On a four-wheel site machine one axle can rock, and a hydraulic cylinder locks it when the load swings to one side. This part joins the cylinder's rod to the axle.

Requirements, measured along the joint's axis from its middle:
- Rod eye: 39 mm wide, bore 30 mm, centred.
- Two lugs on the axle: each 15 mm thick, from 20 to 35 mm out, reamed 30 mm.
- Load: 60 kN across the joint, in either direction, when one tyre carries nearly all of the axle's load.
- The eye swings a few degrees.
- Room: 85 mm to either side of the middle; the axle's flat top lies 45 mm below the joint's axis.
- Mud and wash water. The joint must come apart with hand tools.
- 60 a year.

The joint is in double shear, so a plain headed pin does the work. It is turned from C45 bar and zinc plated against wash water.

The shank is 29.9 mm, 0.1 under the reamed holes, so it slides in by hand. At 60 kN each shear plane sees 60,000 / (2 x 702) = 43 MPa. Bending governs: 30 kN x 17.75 mm = 533 N m over 2,624 mm³ gives 203 MPa, below C45's yield of roughly 300.

A head of 40 mm diameter and 5 mm thickness bears on one lug. Beyond the other, 70.5 mm from the head, a groove of 28.6 mm diameter takes a spiral retaining ring. The half millimetre allows for welded lugs that stand slightly wide. The groove is 1.6 mm wide, the DIN 471 width for a 30 mm shaft: one of 1.3 mm, as on a 20 mm shaft, is 0.2 mm too narrow for the standard 1.5 mm ring. The end has a 1 mm lead-in. Overall length is 82 mm, which fits between the neighbours; to draw the pin out, the axle is lowered first.

The model, in FreeCAD:

```python
"""Lock pin. z = 0 is the outer face of one lug, 35 mm from the joint's middle; the shank points to -z."""

import FreeCAD as App
import Part
from FreeCAD import Vector

PLAY = 0.5  # of sliding and pivoting faces that are cut or welded
PIN = 20
BIG_PIN = 30
RINGS = {PIN: (19, 25, 1.2), BIG_PIN: (28.6, 34.6, 1.5)}  # spiral retaining rings for DIN 471 grooves: groove, outside, thickness
LOCK_EYE = 40
LOCK_LUG = 15


def turned(profile):
    """Revolves a profile of (radius, place along the axis)."""
    points = [Vector(r, 0, z) for r, z in profile]
    face = Part.Face(Part.makePolygon(points + points[:1]))
    return face.revolve(Vector(0, 0, 0), Vector(0, 0, 1), 360)


def headed_pin(d, grip):
    """A head on z = 0, the shank 0.1 under its reamed hole, a groove for the retaining ring, and a lead-in."""
    groove, _, t = RINGS[d]
    r, top = d / 2 - 0.05, -grip - PLAY
    return turned([
        (0, top - t - 5), (r - 1, top - t - 5), (r, top - t - 4),
        (r, top - t - 0.1), (groove / 2, top - t - 0.1), (groove / 2, top), (r, top),  # DIN 471 width: 0.1 over the ring
        (r, 0), (d / 2 + 5, 0), (d / 2 + 5, 4), (d / 2 + 4, 5), (0, 5),
    ])


result = headed_pin(BIG_PIN, LOCK_EYE + 2 * LOCK_LUG)
Part.show(result)
```
